The lower nose skin of a scale aircraft's cabin, through which a range finder and two cameras look out. Coordinates in mm from the ground under the cabin's centre: x across, y aft, z up.

- The outer surface follows ellipses, half width x half length: 70 x 163 at z = 66, 94 x 193 at 80, 111 x 212 at 96, 126 x 225 at 118, 134.5 x 228 at 144.
- It stands on a base plate's rim at z = 72, half axes 77 x 173 inside and 85 x 182 outside.
- Above it runs a trim band whose lower edge lies on z = 164.8 + 0.231 y.
- Behind it, at y = −98, the flank skin begins; its 5 mm tongue reaches under this piece from z = 75 to 112; above that the two skins only meet edge to edge.
- The range finder, 35 wide and 19 high, sits at (0, −182, 104) and looks straight ahead.
- The cameras sit at (±50, −137, 96) and look along (±0.45, −0.6, −0.66).
- A dark pane lies behind all the openings.
- Outdoor use, skin up to 45 °C; five a year.

A doubly curved skin at five a year is a print: PA12, standing on its lower edge, then painted. The wall is 2 mm. At the bottom it turns into a flange 6 mm wide and 2.4 mm thick. Of its width, 4 mm lie on the base plate's rim and give the glue a real area instead of an edge.

The range finder's opening is 164 mm wide and starts at z = 94 in the middle, just under the unit's lower edge at 94.5. It runs up to the trim band, so no strip of skin crosses the view and the pane looks unbroken.

Each camera's opening is cut along that camera's own line of sight, so the wall's thickness takes little of the view. It is about 96 mm across as the camera sees it. The edges towards the band and the flank stop 0.1 mm short for glue.

The part in CadQuery (millimetres):

```python
"""Chin."""

from math import cos, hypot, radians, tan
import cadquery as cq

SIDES = (-1, 1)
SEAM = 0.1  # glue line, edge to edge
CABIN = [(66, 70, 163), (80, 94, 193), (96, 111, 212), (118, 126, 225), (144, 134.5, 228), (172, 137.5, 219), (200, 134, 200), (226, 126, 174), (252, 111, 136), (274, 92, 92), (280, 85, 77)]
WALL = 2
SILL_T = 2.4
CABIN_BOTTOM = 72
WAIST_Z, WAIST_TILT = 173.5, radians(13)  # height at y = 0, and slope along y
BAND_H = 8.5
CHIN_Y = -98
SMILE = [(82, 126), (80, 115), (64, 105), (36, 97), (0, 94)]  # half of the lidar window: x, z
CHEEK_TOP = [(34, 26), (8, 27), (-32, 20), (-46, 11), (-54, -4)]  # camera window, as its camera sees it: outboard, up
CHEEK_BOTTOM = [(-54, -4), (-36, -3), (3, -7), (20, -6), (37, 2), (42, 14), (34, 26)]
BELLY_ROOM = (77, 173)
CAMERA = {s: cq.Plane((s * 50, -137, 96), xDir=(0.6, s * 0.45, 0), normal=(s * 0.45, -0.6, -0.66)) for s in SIDES}


def cabin(depth):
    """All that lies inside the cabin's skin by more than depth."""
    rings = []
    for k, (z, width, length) in enumerate(CABIN):
        below, above = CABIN[max(k - 1, 0)], CABIN[min(k + 1, len(CABIN) - 1)]
        inset = [depth * hypot(1, (above[i] - below[i]) / (above[0] - below[0])) for i in (1, 2)]
        ring = cq.Edge.makeEllipse(
            length - inset[1],
            width - inset[0],
            pnt=cq.Vector(0, 0, z),
            dir=cq.Vector(0, 0, 1),
            xdir=cq.Vector(0, 1, 0),
        )
        rings.append(cq.Wire.assembleEdges([ring]))
    return cq.Workplane(obj=cq.Solid.makeLoft(rings))


def under_band(y):
    """Height of the seam under the waist band."""
    return WAIST_Z + y * tan(WAIST_TILT) - (BAND_H + SEAM) / cos(WAIST_TILT)


back = CHIN_Y - SEAM
nose = (
    cq.Workplane("YZ")
    .polyline([(-300, CABIN_BOTTOM), (back, CABIN_BOTTOM), (back, under_band(back)), (-300, under_band(-300))])
    .close()
    .extrude(200, both=True)
)
skin = cabin(0).intersect(nose).cut(cabin(WALL))

# The flange that stands on the base plate's rim
sill = (
    cq.Workplane("XY", origin=(0, 0, CABIN_BOTTOM))
    .ellipse(*(v + 4 for v in BELLY_ROOM))
    .moveTo(0, 0)
    .ellipse(*(v - WALL for v in BELLY_ROOM))
    .extrude(SILL_T)
    .intersect(nose)
)

smile = (
    cq.Workplane("XZ")
    .spline(SMILE + [(-x, z) for x, z in SMILE[-2::-1]])
    .close()
    .extrude(250)
)
result = skin.union(sill).cut(smile)

for s in SIDES:
    cheek = (
        cq.Workplane(CAMERA[s])
        .spline([(s * u, v) for u, v in CHEEK_TOP])
        .spline([(s * u, v) for u, v in CHEEK_BOTTOM])
        .close()
        .extrude(40)
    )
    result = result.cut(cheek)
```
